- Makes a glowing ring round the black pupil of a toy robot's eye. 200,000 a year, two in each head.
- Datum: the seat inside the face shell, on the eye's axis; distances run forward.
- Face shell: a bore tapering from 9.1 mm at the seat to 8.97 mm at 5.3 mm forward, with a 10.8 mm recess behind the seat. On the axis the shell's surface is about 5.3 mm forward, and it slopes 19° across the eye.
- Pupil: a black plug 5.6 mm across, pushed in from behind, with a 6.4 mm flange.
- Fixing: the lens is glued into the face shell, and the pupil into the lens.
- Light: two small lamps, 4.1 mm from the axis, on a board whose face is 3.6 mm behind the seat.
- It must not be pulled out from the front. One design should serve left and right.

The light has to travel from the lamps to the face and appear only round the pupil, so the lens is a tube. Its wall lies between 9 mm outside and about 5.7 mm inside, and the lamps at 4.1 mm radius shine straight into its rear end. The pupil fills the bore and blocks the middle.

Blue, translucent polycarbonate carries the light and stands up to knocks. At the rear a flange, 10.6 mm across and 1 mm thick, sits in the face shell's recess, so the lens goes in from behind and can't be pulled out forward. Glue keeps it from turning and from being pushed into the head.

The front is cut at 19° to follow the slope of the face. The tube is 5.3 mm long on its axis, about 3.8 mm at the short side and 6.8 mm at the long one. As everything else is round, the same lens is simply turned to suit the other eye. The bore widens slightly to the rear, so core and pupil both move freely.

The part in build123d (millimetres):

```python
"""Eye lens."""

import math
from build123d import *

DRAFT = 1.0
PIN_DRAFT = 0.6  # ribs, bosses and bores
EYE_D = 9
PUPIL_D = 5.6
EYE_SEAT = -15.6
EYE_FACE = -20.9
EYE_TILT = 19
EYE_CAP = (EYE_D, EYE_SEAT - EYE_FACE, 1.75, EYE_TILT)


def point(axes, a, b, c):
    return Vector(*({axes[0]: a, axes[1]: b, axes[2]: c}[k] for k in "XYZ"))


def rise(length, angle=DRAFT):
    return abs(length) * math.tan(math.radians(angle))


def spun(axes, at, *profile):
    """A body of revolution through at = (u, v), from (radius, w) pairs."""
    points = [point(axes, at[0] + r, at[1], w) for r, w in ((0, profile[0][1]), *profile, (0, profile[-1][1]))]
    return Solid.revolve(Face(Wire.make_polygon(points)), 360, Axis(points[0], point(axes, 0, 0, 1)))


def peg(axes, at, d, tip, root, draft=PIN_DRAFT):
    """A boss or core pin of diameter d at its tip."""
    return spun(axes, at, (d / 2, tip), (d / 2 + rise(root - tip, draft), root))


def flanged_cap(d, length, wall, tilt=0, brim=0.8):
    """A cup along z with its flange under z = 0; its face may lean about x."""
    with BuildPart() as cap:
        add(spun("XYZ", (0, 0), (d / 2 + brim, -1), (d / 2 + brim, 0), (d / 2, 0), (d / 2 - 0.08, length + 4)))
        split(bisect_by=Plane((0, 0, length), z_dir=(0, rise(1, tilt), 1)), keep=Keep.BOTTOM)
        add(peg("XYZ", (0, 0), d - 2 * wall - 0.2, length + 4, -2).split(Plane((0, 0, length - wall), z_dir=(0, rise(1, tilt), 1)), Keep.BOTTOM), mode=Mode.SUBTRACT)
    return cap.part


with BuildPart() as lens:
    add(flanged_cap(*EYE_CAP))
    add(peg("XYZ", (0, 0), PUPIL_D + 0.04, 8, -1), mode=Mode.SUBTRACT)

result = lens.part
```
